This is the middle body of a 1 kW servo motor, 20,000 a year: it holds a steel stator of 80.1 ± 0.02 mm, 70 long, that starts 25 mm behind the front face, sheds about 60 W, reacts 9.5 N m and has a keying notch 3.3 wide down to 38.4 mm radius at the top. A flange with a 78.98 mm spigot closes the front and a bracket with a 79.98 mm spigot the rear, 113 mm back, both with O-rings and drawn together by M4 bolts at ±24, ±40.5; M6 cap screw heads, 10 mm across, stand on the flange at ±35.4, ±35.4. On top, 45 mm above the axis, a terminal box centred 87.5 mm back needs bare metal under stops that reach 1.1 mm below it at ±11.5, threads for its four M3 screws at ±11.5, 82.5 and 92.5 back, a gasket gap of 0.8, an M4 earth screw at 78 and, at 97.5, a way out for three 2 mm leads in the gasket's rubber bush, 17 × 8 with 3 mm corners; the body reaches 100 °C and must fit a 92 mm square.

The section is the same from end to end, so I extrude it in 6063-T6, saw it to 113 mm and bore it. It is a cross with arms 58.8 wide: its corners lie 44.4 mm from the axis and pass the M6 heads by 0.6. Twelve side grooves, 4.2 wide, leave cooling ribs on a wall about 4.4 thick.

The rear bore is 80 −0.02/0, which gives 0.08 to 0.14 mm of shrink; 0.14 / 80 × 70,000 is at most about 120 MPa. The front register is 79, so the step stops the stator, and a relief of 80.5 lets its sharp edge seat. Heat takes back 0.07 mm of grip, so a 3 mm hole at 89 takes a pin for the stator's notch.

A land milled 0.3 deep turns the 1.1 mm stops into a 0.8 gap. It is masked from paint and holds four M3 threads and the M4 for earth. The leads leave through a 17 × 8 slot with 3 mm corners.

The model, in CadQuery:

```python
"""Housing. z = 0 is its front face, on the motor's axis, with y up.

A station (..._AT) counts from the flange's mounting face, FLANGE_T ahead of that.
"""

import math
import cadquery as cq

HALF = 45  # half the body's square
LEAD_IN = 0.5  # chamfer at the mouths of both bores, on the radius
M4_CLEAR = 4.5
FLANGE_T = 10
TIE_X = 24
TIE_Y = 40.5
HOUSING_L = 113
ARM, TUBE_R = 29.4, 44.5  # half the width of the cross; the tube that the ribs stand on
PANEL, SIDE_GROOVE, SIDE_PITCH, SIDE_GROOVES = 12.3, 4.2, 5.7, 3
WALL_GROOVES, WALL_GROOVE, WALL_GROOVE_DEPTH = (38.2, 41.6), 2.2, 1.2
TOP_GROOVE_X, TOP_GROOVE, TOP_GROOVE_DEPTH = 20.5, 2.2, 0.8
FRONT_REGISTER = 79
RELIEF_D, RELIEF_W = 80.5, 1  # lets the stator's sharp edge seat on its shoulder
LEAD_SLOT = (17, 8)
LEAD_SLOT_R = 3
LEAD_SLOT_AT = 107.5
LAND, LAND_R, LAND_AT, LAND_DEPTH = (31, 25), 6, 95.5, 0.3  # milled and masked from paint: the earth lug and the box bear on bare metal
EARTH_AT = 88
STATOR_PIN = (3, 6)
STATOR_PIN_AT = 99
BOX_AT = 97.5
BOX_SCREWS = (23, 10)
STACK_AT = 35
STATOR_D = 80


def four(x, y):
    return [(x, y), (-x, y), (-x, -y), (x, -y)]


def all_round(quarter):
    """The corners of an outline that is symmetric about both axes, from those of its first quarter."""
    half = [*quarter, *((-x, *rest) for x, *rest in reversed(quarter))]
    return [*half, *((x, -y, *rest) for x, y, *rest in reversed(half))]


TIE_BOLTS = four(TIE_X, TIE_Y)
FLOOR_SCREWS = four(BOX_SCREWS[0] / 2, BOX_SCREWS[1] / 2)


def outline(corners):
    """A closed wire through corners (x, y, radius)."""
    wire = cq.Workplane("XY")
    for i, (x, y, radius) in enumerate(corners):
        corner = cq.Vector(x, y)
        back = (cq.Vector(*corners[i - 1][:2]) - corner).normalized()
        ahead = (cq.Vector(*corners[(i + 1) % len(corners)][:2]) - corner).normalized()
        angle = back.getAngle(ahead) / 2
        start = corner + back * (radius / math.tan(angle))
        middle = corner + (back + ahead).normalized() * (radius / math.sin(angle) - radius)
        end = corner + ahead * (radius / math.tan(angle))
        wire = wire.lineTo(start.x, start.y) if i else wire.moveTo(start.x, start.y)
        wire = wire.threePointArc((middle.x, middle.y), (end.x, end.y))
    return wire.close()


HOUSING_BORE = [(STATOR_D / 2 + LEAD_IN, HOUSING_L), (STATOR_D / 2, HOUSING_L - 1), (STATOR_D / 2, STACK_AT - FLANGE_T), (FRONT_REGISTER / 2, STACK_AT - FLANGE_T), (FRONT_REGISTER / 2, 1), (FRONT_REGISTER / 2 + LEAD_IN, 0)]


def housing_section():
    """Corners of the extrusion; the underside repeats the top"""
    tube = lambda y: math.sqrt(TUBE_R**2 - y**2)
    quarter = []
    for low in (PANEL + k * SIDE_PITCH for k in range(SIDE_GROOVES)):
        high = low + SIDE_GROOVE
        quarter += [(HALF, low, 0.5), (tube(low), low, 0.6), (tube(high), high, 0.6), (HALF, high, 0.5)]
    quarter += [(HALF, ARM, 0.5), (tube(ARM), ARM, 2), (ARM, tube(ARM), 2)]
    for low in WALL_GROOVES:
        quarter += [(ARM, low, 0.4), (ARM - WALL_GROOVE_DEPTH, low, 0.5), (ARM - WALL_GROOVE_DEPTH, low + WALL_GROOVE, 0.5), (ARM, low + WALL_GROOVE, 0.4)]
    far, floor = TOP_GROOVE_X + TOP_GROOVE, HALF - TOP_GROOVE_DEPTH
    return all_round(quarter + [(ARM, HALF, 0.5), (far, HALF, 0.4), (far - 0.4, floor, 0.4), (TOP_GROOVE_X + 0.4, floor, 0.4), (TOP_GROOVE_X, HALF, 0.4)])


def top(*stations):
    """The top face's plane, x along the motor's axis, with points (z, x) on it."""
    return cq.Workplane("ZX", origin=(0, HALF, 0)).pushPoints(stations)


def rounded(size, radius):
    return cq.Sketch().rect(size[1], size[0]).vertices().fillet(radius)


bore = cq.Workplane("XZ").polyline([(0, HOUSING_L), *HOUSING_BORE, (0, 0)]).close().revolve(360, (0, 0, 0), (0, 1, 0))
relief = cq.Workplane("XY", origin=(0, 0, STACK_AT - FLANGE_T)).circle(RELIEF_D / 2).extrude(RELIEF_W)
tie_holes = cq.Workplane("XY").pushPoints(TIE_BOLTS).circle(M4_CLEAR / 2).extrude(HOUSING_L)
housing = outline(housing_section()).extrude(HOUSING_L).cut(bore).cut(relief).cut(tie_holes)

# under the power box: the leads' slot, four M3 for the box, one M4 for earth and the stator's pin
housing = (
    housing.cut(top((LEAD_SLOT_AT - FLANGE_T, 0)).placeSketch(rounded(LEAD_SLOT, LEAD_SLOT_R)).extrude(-HALF / 2))
    .cut(top(*[(BOX_AT - FLANGE_T + y, x) for x, y in FLOOR_SCREWS]).circle(3 / 2).extrude(-HALF / 2))
    .cut(top((EARTH_AT - FLANGE_T, 0)).circle(4 / 2).extrude(-HALF / 2))
    .cut(top((STATOR_PIN_AT - FLANGE_T, 0)).circle(STATOR_PIN[0] / 2).extrude(-HALF / 2))
    .cut(top((LAND_AT - FLANGE_T, 0)).placeSketch(rounded(LAND, LAND_R)).extrude(-LAND_DEPTH))
)

result = housing
```
